Each front arm of a quadcopter carries one motor and is the part most often broken. A craft has one on the left and one on the right, as mirror images, so 6,000 a year.

Datum: motor axis, x outward along the arm.
- Motor on top: four M3 screws from below, on a 19 mm circle at 45° to x. A screw head 5.7 mm across hangs 1 mm below the motor's face on the axis.
- Root: two plates, 6 mm apart, grip the arm from x = −89.5 inward. M3 screws pass at x = −95.5, −127.6 and −136.3.
- The craft's centre plane crosses the arm's axis at x = −141.9, 10.5° off square. The opposite arm ends there too.
- Three motor leads, 6.5 mm wide together, lie on top under a cover 11 mm wide.
- A soft guard cups the motor end from below and fits round its outline with 0.1 mm of play. The motor screws at 45° and 225° hold it, their heads on a 1 mm seat; the other two bear on the arm itself.

Full throttle lifts the motor with 25 N. It should rise no more than 2 mm.

A flat arm can be turned over to make the other hand, so one outline serves both sides and a dealer stocks one spare. It is routed from 6 mm carbon laminate, which fills the gap between the plates. Half the fibres run along the arm. It is cut wet, to bind the dust. Carbon conducts, so the motor leads keep their insulation all along the arm.

The beam is 11 mm wide, as the lead cover needs. At the outer root screw, 25 N × 95.5 mm on the 7.8 mm left beside the hole gives 51 MPa, about a tenth of the laminate's strength. Stiffness decides the material: 2 mm of rise, reckoned from the plates' edge, takes at least 15 GPa along the arm. Cheaper phenolic laminate has about 8 and would let the motor rise about 3.8 mm. Carbon laminate, at about 50 GPa, rises 0.6 mm.

An 8 mm hole clears the shaft's screw head by more than 1 mm all round. The end widens around the motor screws and runs into a horn on one side. The root is cut at 10.5°, 0.1 mm short of the centre plane. Outside corners have a 2 mm radius.

The model, in CadQuery:

```python
"""Front arm."""

import math
import cadquery as cq

FRONT_HALF = 139.5
MOTOR_Y = 96
FRONT_SWEEP = 10.5
ARM_T = 6  # carbon laminate, half its fibres along x
ARM_W = 11
M3_CLEAR = 3.2
ARM_TIP = [(-17, 5.5), (-8, 11.3), (0, 11.4), (19, 18.2), (22, 15.7), (10, 1), (14.3, -9.7), (12, -13), (9, -13.3), (-1, -10.2), (-8, -10.6), (-13, -5.5)]
ARM_CORNER, SHAFT_RELIEF, ROOT_GAP = 2, 8, 0.1
MOTOR_PCD = 19  # four M3, the usual pattern of 28 mm motors
POST_X, ROOT_SCREW_X = 14, 5.5  # where two of an arm's screws stand from the centre line
FRONT = dict(half=FRONT_HALF, y=-MOTOR_Y, sweep=FRONT_SWEEP, lobe=89.5)
LOBE_SCREW = 6
CLAMP_SCREWS, GUARD_SCREWS = (135, 315), (45, 225)


def polar(radius, degrees):
    return radius * math.cos(math.radians(degrees)), radius * math.sin(math.radians(degrees))


def on_arm(arm, inward, aside=0):
    """(x, y) of a point on a right-hand arm, measured inward from its motor and aside toward the tail."""
    way = math.copysign(1, arm["y"])
    c, s = math.cos(math.radians(arm["sweep"])), way * math.sin(math.radians(arm["sweep"]))
    return arm["half"] - inward * c - aside * s, arm["y"] - inward * s + aside * c


def reach(arm, x, aside=0):
    """How far inward from its motor that line of an arm comes to x."""
    return (on_arm(arm, 0, aside)[0] - x) / math.cos(math.radians(arm["sweep"]))


MOTOR_SCREWS = [polar(MOTOR_PCD / 2, angle) for angle in sorted((*CLAMP_SCREWS, *GUARD_SCREWS))]

arm = FRONT

w, sweep = ARM_W / 2, math.radians(arm["sweep"])
root = [(-(arm["half"] - ROOT_GAP - v * math.sin(sweep)) / math.cos(sweep), v) for v in (-w, w)]
arm_screws = [(-u, 0) for u in (arm["lobe"] + LOBE_SCREW, reach(arm, POST_X), reach(arm, ROOT_SCREW_X))]

result = (
    cq.Workplane("XY")
    .polyline([*ARM_TIP, *root])
    .close()
    .extrude(ARM_T)
    .edges("|Z")
    .fillet(ARM_CORNER)
    .faces(">Z")
    .workplane(origin=(0, 0, 0))
    .hole(SHAFT_RELIEF)
    .faces(">Z")
    .workplane(origin=(0, 0, 0))
    .pushPoints([*MOTOR_SCREWS, *arm_screws])
    .hole(M3_CLEAR)
)
```
